- First reduction after a servo's motor: 2,450 rpm, on a fixed 1.47 mm pin.
- Datum: underside of the large wheel, on the axis, z up. Thrust faces at z -0.1 and 3.5; a fixed deck at z -0.4.
- Motor pinion, 9.0 mm away: brass, 9 teeth, module 0.3, shift +0.4, z -0.7 to 1.3; 1.3 N at stall.
- Driven wheel, also 9.0 mm away on that side: acetal, 50 teeth, module 0.3, shift -0.4, thinned 0.045 mm, z 1.4–3.1; 6.8 N at stall.
- On the opposite side a fixed boss, 5.6 mm across, stands 11.25 mm away.
- All teeth 20°; grease; quiet running wanted.
- 100,000 needed each year.

Speed is high here and force low, so glass filling isn't needed. Plain PA6 runs against brass on one side and acetal on the other, both unlike it.

- The 9.0 mm centres give 51 teeth for the wheel and 10 for the pinion, all at module 0.3.
- The wheel is 1.0 mm thick. At 1.3 N that is ample, and it leaves 0.4 mm below the next wheel. At 15.7 mm across it clears the boss by 0.6 mm.
- The pinion runs up to z 3.4, past the full face of the wheel it drives, and stops 0.1 mm short of the thrust face.
- Both sets of teeth and the bore are formed in the same mould half, so they run true to each other. The bore is then reamed to 1.5 mm.
- That leaves 0.5 mm of nylon under the pinion's roots.
- Three gates sit in dimples 0.3 mm deep, so their stubs can't rub on the deck.

The part in build123d (millimetres):

```python
"""First gear."""

from math import acos, cos, pi, radians, sin, tan
from typing import NamedTuple
from build123d import *

class Stage(NamedTuple):
    module: float
    pinion: int
    wheel: int
    shift: float  # added to the pinion, taken from the wheel
    face: float
    pinion_thinning: float  # backlash, in modules
    wheel_thinning: float

    @property
    def centres(self):
        return self.module * (self.pinion + self.wheel) / 2

    @property
    def ratio(self):
        return self.wheel / self.pinion


STAGE_1 = Stage(0.3, 9, 51, 0.4, 1.0, 0, 0.2)  # motor to first gear; the finest hob is module 0.3
STAGE_2 = Stage(0.3, 10, 50, 0.4, 1.7, 0, 0.15)  # first to second gear
STAGE_3 = Stage(0.4, 10, 35, 0.4, 2.6, 0, 0.1)  # second to third gear
STAGE_4 = Stage(0.5, 12, 33, 0.2, 4.5, 0.18, -0.1)  # third gear to output; the acetal teeth are thickened at the glass-filled pinion's expense
PRESSURE_ANGLE = 20
END_FLOAT = 0.1
FACE_GAP = 0.4
GATE_R, DIMPLE_D, DIMPLE_DEPTH, GATES = 5.0, 1.6, 0.3, 3  # the gates' stubs lie sunk, clear of what passes under the wheel
GEARS_TOP = 33.0
OUTPUT_Z = THIRD_Z = GEARS_TOP - STAGE_3.face - FACE_GAP - STAGE_4.face  # undersides of the teeth
SECOND_Z = THIRD_Z - FACE_GAP - STAGE_2.face
FIRST_Z = SECOND_Z - FACE_GAP - STAGE_1.face
GEAR_BORE = 1.5
PIN_BEVEL = 0.15
ON_BASE = (Align.CENTER, Align.CENTER, Align.MIN)


def level(z):
    return Plane.XY.offset(z)


def circles(part, z, d):
    """The part's round edges of diameter d at height z."""
    return [e for e in part.edges().filter_by(GeomType.CIRCLE) if abs(e.arc_center.Z - z) < 1e-4 and abs(2 * e.radius - d) < 0.02]


def gate_dimples():
    """Hollows in a wheel's underside, one round each gate."""
    with BuildPart() as dimples:
        with PolarLocations(GATE_R, GATES):
            Cone(DIMPLE_D / 2, DIMPLE_D / 2 - DIMPLE_DEPTH, DIMPLE_DEPTH, align=ON_BASE)
    return dimples.part


def polar(r, angle):
    return r * cos(angle), r * sin(angle)


def gear_outline(module, teeth, shift, thinning=0.0, turn=0.0):
    """Involute teeth with fully rounded roots. A tooth points along +x, turned on by turn pitches."""
    alpha, pitch = radians(PRESSURE_ANGLE), 2 * pi / teeth
    base = module * teeth / 2 * cos(alpha)
    tip = module * (teeth / 2 + 1 + shift)
    root = module * (teeth / 2 - 1.25 + shift)
    foot = max(base, root + 0.3 * module)
    radii = [foot + (tip - foot) * f for f in (0, 0.15, 0.4, 0.7, 1)]

    def half_angle(r):
        roll = acos(base / r)
        return (pi / 2 + 2 * shift * tan(alpha) - thinning) / teeth + tan(alpha) - alpha - tan(roll) + roll

    with BuildSketch() as outline:
        with BuildLine():
            for k in range(teeth):
                middle = (k + turn) * pitch
                rising = [polar(r, middle - half_angle(r)) for r in radii]
                falling = [polar(r, middle + half_angle(r)) for r in reversed(radii)]
                Spline(rising)
                ThreePointArc(rising[-1], polar(tip, middle), falling[0])
                Spline(falling)
                ThreePointArc(falling[-1], polar(root, middle + pitch / 2), polar(foot, middle + pitch - half_angle(foot)))
        make_face()
    return outline.sketch


def pinion_outline(stage, turn=0.0):
    return gear_outline(stage.module, stage.pinion, stage.shift, stage.pinion_thinning, turn)


def wheel_outline(stage):
    return gear_outline(stage.module, stage.wheel, -stage.shift, stage.wheel_thinning)


height = THIRD_Z - END_FLOAT - FIRST_Z
with BuildPart() as gear:
    extrude(wheel_outline(STAGE_1), STAGE_1.face)
    extrude(level(STAGE_1.face) * pinion_outline(STAGE_2, 0.5), height - STAGE_1.face)
    Hole(GEAR_BORE / 2)
    chamfer(circles(gear, height, GEAR_BORE), PIN_BEVEL)
    add(gate_dimples(), mode=Mode.SUBTRACT)

result = gear.part
```
